An idler pulley turns at about 262 rpm on two 6003 bearings round an axle that stands still, and this part holds the front bearing's inner ring on that axle. The ring's face runs from 17 to about 22.8 mm across; the outer ring, 35 mm across, lies in the same plane and turns with the pulley, so it must not be touched, and the axle ends 0.5 mm behind that plane with a central M6 thread. Belt drift gives only a slight push along the axle, but the joint between the rings faces dust and knocks at the open front of the machine, in a dry workshop; the yearly need is 240.

What matters here is touching one ring and missing the other. A boss 22 mm across and 1 mm high bears on the inner ring alone. Behind it the cap widens to 29 mm, which covers the joint between the rings against dust and knocks. The boss keeps this flange 1 mm off the turning outer ring; without the step it would rub.

The flange is 3 mm thick, and a 6.6 mm hole passes an M6 screw into the axle. As the axle stops 0.5 mm short of the bearing's face, the screw's force goes into the ring and not into the axle's end.

Turning suits the shape: boss, flange and hole share one axis, and the piece is parted off from C45 bar. Zinc plating protects it at the open front without oil, which should stay away from the belts.

The part in CadQuery (millimetres):

```python
"""Idler cap."""

import cadquery as cq

LEAD_IN = 0.5
CLEAR = {3: 3.4, 4: 4.5, 5: 5.5, 6: 6.6, 8: 9, 10: 11}  # ISO 273
IDLER_CAP = (29, 4)


def make_idler_cap():
    d, end = IDLER_CAP
    return (
        cq.Workplane("XY")
        .circle(22 / 2)
        .extrude(1)
        .faces("<Z")
        .edges()
        .chamfer(LEAD_IN)
        .faces(">Z")
        .workplane()
        .circle(d / 2)
        .extrude(end - 1)
        .faces(">Z")
        .edges()
        .chamfer(LEAD_IN)
        .faces(">Z")
        .workplane()
        .hole(CLEAR[6])
    )


result = make_idler_cap()
```
